- Anchors a plastic cable hood on top of a motor housing and joins the cable's earth core to the housing.
- Datum: centre of the housing's top seat; x along the motor, positive to the front.
- Seat: bare metal, 18 mm along x, with M3 threads at (0, ±11.5).
- Hood: M3 screws at (±8.25, ±11.5), reaching 2.5 mm into the plate. The hood stands on the plate.
- A rubber frame round the plate leaves 30.4 x 31.4 mm.
- Two cables enter from the rear side by side. Their cores drop into the housing between x = -9 and 3, within 7.5 mm of the centre line. A cable clamp 14.8 mm wide sits between them and the housing.
- Earth terminal: M3 screw near (7, -4), over an open notch.
- Cables are already connected when the plate goes on. 80 N pull on either.
- 10,000 a year.

The hood's screws cannot go into the housing: at 8.25 mm from the middle, an M3 hole would break out of a seat that ends at 9 mm. The plate carries them past the edge.

It is 3 mm mild steel, so the screws' 2.5 mm of reach gives not quite five turns of thread. Zinc plating keeps the earth contact sound. A flat shape with holes is blanked in a die, then tapped.

The plate is 27 x 30.8 mm and drops inside the rubber frame. The cables are already connected, so a closed window would have to be threaded over their plugs. I use a slot, 15 mm wide and open to the rear, that slides round them. It also holds the cable clamp sideways with 0.1 mm each side.

The slot ends at x = 3.5, which leaves 11 mm of solid plate in front to tie both arms together and take the earth screw. Two 3.4 mm holes fix the plate to the seat.

The model, in FreeCAD:

```python
"""Outlet plate."""

import FreeCAD as App
import Part
from FreeCAD import Vector

HOOD_SCREWS = (16.5, 23)
M3_CLEAR = 3.4
PLATE_REAR, PLATE_FRONT, PLATE_WIDTH, PLATE_T, PLATE_R = -12.5, 14.5, 30.8, 3, 1.5
PLATE_SCREWS = 23
OPENING, OPENING_END = 15, 3.5  # the plate's slot, open to the rear
EARTH_SCREW = (7, -3.8)


HOOD_HOLES = [(i * HOOD_SCREWS[0] / 2, j * HOOD_SCREWS[1] / 2) for i in (-1, 1) for j in (-1, 1)]
PLATE_HOLES = [(0, j * PLATE_SCREWS / 2) for j in (-1, 1)]


def plate_corners():
    side = [(PLATE_FRONT, PLATE_WIDTH / 2), (PLATE_REAR, PLATE_WIDTH / 2), (PLATE_REAR, OPENING / 2), (OPENING_END, OPENING / 2)]
    return [Vector(x, y, 0) for x, y in (*side, *[(x, -y) for x, y in side[::-1]])]


corners = plate_corners()
plate = Part.Face(Part.makePolygon([*corners, corners[0]])).extrude(Vector(0, 0, PLATE_T))
plate = plate.makeFillet(PLATE_R, [e for e in plate.Edges if e.BoundBox.ZLength > PLATE_T / 2])

holes = [Part.makeCylinder(M3_CLEAR / 2, PLATE_T + 2, Vector(x, y, -1)) for x, y in PLATE_HOLES]
holes += [Part.makeCylinder(3 / 2, PLATE_T + 2, Vector(x, y, -1)) for x, y in (*HOOD_HOLES, EARTH_SCREW)]  # M3

result = plate.cut(holes)
Part.show(result)
```
